- Mist outlet on the round head of a disinfection robot, also the visible trim round the hole. Three per robot: 900 a year.
- Datum: the point where the jet's axis meets the head's skin; distances run outward along the jet.
- Head: radius 155 at this height, its wall leaning in by 3 degrees. It ends 37 below the datum, where the neck goes on almost upright at radius 157; the nozzle's lower edge reaches 6.5 onto the neck. The jet points 25 degrees up. The hole is 47, bored along the jet.
- Mist pipe: PVC, 40 outside, 36 bore, ends at 35; it is held and sealed here.
- Flow: about 18 m³/h of fog at 5 m/s. Drops settle inside and must run back down the pipe.
- A 120 N shove at the head may land on it.
- Water-based disinfectant, indoor light, and UV-C from the robot's lamps that the room throws back; the lamps do not shine on it directly.

At 900 a year a small mould pays, and the saddle edge that fits the round, leaning head comes out of it finished. ABS takes solvent cement. UV-C dulls its surface in time; carbon black in the ABS slows that.

The outside is a cone, 2.5 thick, that tapers to 58 at its front, 44 from the skin. A straight push of 120 N on its rim at the head is only 120 / 565 mm² = 0.2 MPa.

Inside stands a socket for the pipe. It starts 24 behind the skin, passes the 47 hole and ends in a shoulder at 36, so the pipe stands 59 mm deep in it. One degree of draft lets the core out and centres the pipe at the far end, but leaves a gap of 1.1 all round at the socket's mouth. Gap-filling cement bridges about 0.3 a side, so it holds and seals the pipe over the last 12 mm only. That is enough: 120 N on 1500 mm² is 0.08 MPa.

The throat is 37, slightly over the pipe's bore, so no lip stands in the jet; drops run back over a step of 0.5. It then flares to 41 at the mouth, within 7 mm. That is 15 degrees a side on a jet that rises by 25, so the flare's floor falls inward by 10 degrees, and drops that settle there run back. A mouth of 46 takes 32 degrees a side: its floor falls outward by 7, and drops drip from the front. Everything draws along the jet, so the mould needs no slides.

The model, in CadQuery:

```python
"""Nozzle."""

import math
import cadquery as cq

TOP_Z = 1120
BOND = 0.15
PLINTH_H = 33
FOOT_T = 9
FOOT_BLEND = 10
FOOT_Z = TOP_Z + PLINTH_H
NECK_Z = FOOT_Z + FOOT_T + FOOT_BLEND
NECK_H = 334
HEAD_D = 314
HEAD_H = 116
HEAD_DRAFT = 3
HEAD_Z = NECK_Z + NECK_H
NOZZLE_Z, NOZZLE_ROOT, NOZZLE_TIP, NOZZLE_L, NOZZLE_BACK, NOZZLE_TILT = 1543, 83, 58, 44, 22, 25
NOZZLE_WALL = 2.5
NOZZLE_SPIGOT = 24
SPIGOT_D = (45.6, 47.8)
BRANCH_D = 40
BRANCH_WALL = 2
SOCKET_END, NOZZLE_FILLET = 36, 0.8  # the first along the jet from the head's skin
NOZZLE_MOUTH = 41  # narrow enough that the flare's floor falls inward, so that drops run back


def tan(degrees):
    return math.tan(math.radians(degrees))


def turned(*points, plane="XZ"):
    """A body of revolution about z through (radius, height) points."""
    return cq.Workplane(plane).polyline(points).close().revolve(360, (0, 0, 0), (0, 1, 0))


def head_seat():
    """The head's wall as a nozzle sees it."""
    rim = HEAD_D / 2 + 2 * BOND
    seat = turned((0, -HEAD_H), (rim, -HEAD_H), (rim, 0), (rim - HEAD_H * tan(HEAD_DRAFT), HEAD_H), (0, HEAD_H), plane="YZ")
    height = NOZZLE_Z - HEAD_Z
    jet = cq.Plane(
        origin=(HEAD_D / 2 - height * tan(HEAD_DRAFT), 0, height),
        xDir=(0, 1, 0),
        normal=(1, 0, tan(NOZZLE_TILT)),
    )
    return cq.Workplane(obj=seat.val().moved(cq.Location(jet).inverse))


def make_nozzle():
    """z runs along the jet, from the head's skin: a hollow cone with a saddle edge, round a socket for the branch pipe."""
    root, tip, lip, pipe_end = NOZZLE_ROOT / 2, NOZZLE_TIP / 2, NOZZLE_MOUTH / 2, SOCKET_END
    slope, roof = (root - tip) / (NOZZLE_L + NOZZLE_BACK), NOZZLE_L - NOZZLE_WALL - 0.5
    socket, mouth = BRANCH_D / 2 + 0.05, BRANCH_D / 2 + 0.05 + (pipe_end + NOZZLE_SPIGOT) * tan(1)
    nozzle = (
        turned(
            (lip, NOZZLE_L),
            (tip, NOZZLE_L),
            (root, -NOZZLE_BACK),
            (root - NOZZLE_WALL, -NOZZLE_BACK),
            (tip - NOZZLE_WALL + slope * (NOZZLE_L - roof), roof),
            (lip, roof),
        )
        .faces(">Z")
        .edges(cq.selectors.RadiusNthSelector(-1))
        .fillet(3)
        .cut(head_seat())
    )
    # socket
    branch_socket = turned(
        (lip, NOZZLE_L),
        (SPIGOT_D[1] / 2, NOZZLE_L),
        (SPIGOT_D[1] / 2, roof),
        (SPIGOT_D[0] / 2, -NOZZLE_SPIGOT),
        (mouth, -NOZZLE_SPIGOT),
        (socket, pipe_end),
        (BRANCH_D / 2 - BRANCH_WALL + 0.5, pipe_end),
        (BRANCH_D / 2 - BRANCH_WALL + 0.6, pipe_end + 1),
    )
    return (
        nozzle.union(branch_socket)
        .edges("%CIRCLE")
        .filter(lambda e: abs(e.Center().z - roof) < 1e-3 or abs(e.radius() - socket) < 1e-3)
        .fillet(NOZZLE_FILLET)
    )


result = make_nozzle()
```
